The robot's supply tether plugs into a socket on one leg, and someone will trip over it. I want a carrier that holds the socket and takes a 300 N tug before the plug does. One a year.

Datum: leg axis, with x sideways and z up from the middle of the socket. Two U-bolts M6 clamp round the 70 mm leg at z = ±70, with their ends at x = ±38. Saddles on the leg offer a flat seat 60 from its axis.

The socket housing is centred at x = 92. It is 84 wide, 110 high and weighs 1.1 kg. Its fixing ears are 6 thick and span x = 35 to 149. They take M6 screws at x = 42 and 142, z = ±35. Cables leave it below and above.

The tether's grip hooks into an M10 eye bolt with a 17 mm thread and a base 25 across. Keep it within reach of the socket.

A flat plate carries everything, so I laser-cut it from 6 mm aluminium, 198 x 200, with the small holes and threads made in a jig.

The eye bolt goes at x = 10, almost in front of the leg, so a tug straight outward hardly twists the clamps. Between U-bolts 140 apart, 300 N bends the plate with 10.5 N m. That is about 9 MPa over its width. The eye's thread passes through an 11 hole and takes a nut behind; 25 of space to the leg leaves room for it. Its base ends 12.5 short of the socket's ear.

The socket screws into four M6 threads in the plate itself. Six millimetres is six full turns, enough for a housing of 1.1 kg, and it comes off from the front. The plate ends at x = 150, just past the ears.

CAD program (FreeCAD, mm):

```python
"""Socket panel. x is sideways from the leg's axis, y is the height above the floor, with the socket's middle at 890, and z points outward from the saddles' seat."""

import FreeCAD as App
import Part
from FreeCAD import Vector

BOTH = (1, -1)
CLEAR = {3: 3.4, 4: 4.5, 5: 5.5, 6: 6.6, 8: 9, 10: 11}

LEG_D = 70
U_BOLT_R = LEG_D / 2 + 3
UNIT_EAR = 8
PANEL_T, PANEL_LEVELS, SOCKET_AT, SOCKET_SIZE, TETHER_EYE = 6, (820, 960), (92, 890), (84, 110, 84), (10, 890)
SOCKET_SCREWS = [(a * (SOCKET_SIZE[0] / 2 + UNIT_EAR), 35 * b) for a in BOTH for b in BOTH]
PANEL_BOLTS = [(s * U_BOLT_R, z) for z in PANEL_LEVELS for s in BOTH]


def holes(d, depth, points):
    """Cylinders to cut, standing on z = 0."""
    return [Part.makeCylinder(d / 2, depth, Vector(x, y, 0)) for x, y in points]


low, high, end = PANEL_LEVELS[0] - 30, PANEL_LEVELS[1] + 30, SOCKET_AT[0] + SOCKET_SIZE[0] / 2 + 2 * UNIT_EAR
panel = Part.makeBox(end + 48, high - low, PANEL_T, Vector(-48, low, 0))
panel = panel.makeFillet(6, [e for e in panel.Edges if e.BoundBox.ZLength > PANEL_T / 2])

cutters = holes(CLEAR[6], PANEL_T, PANEL_BOLTS)
cutters += holes(CLEAR[10], PANEL_T, [TETHER_EYE])
cutters += holes(6, PANEL_T, [(SOCKET_AT[0] + x, SOCKET_AT[1] + y) for x, y in SOCKET_SCREWS])

result = panel.cut(cutters)
Part.show(result)
```
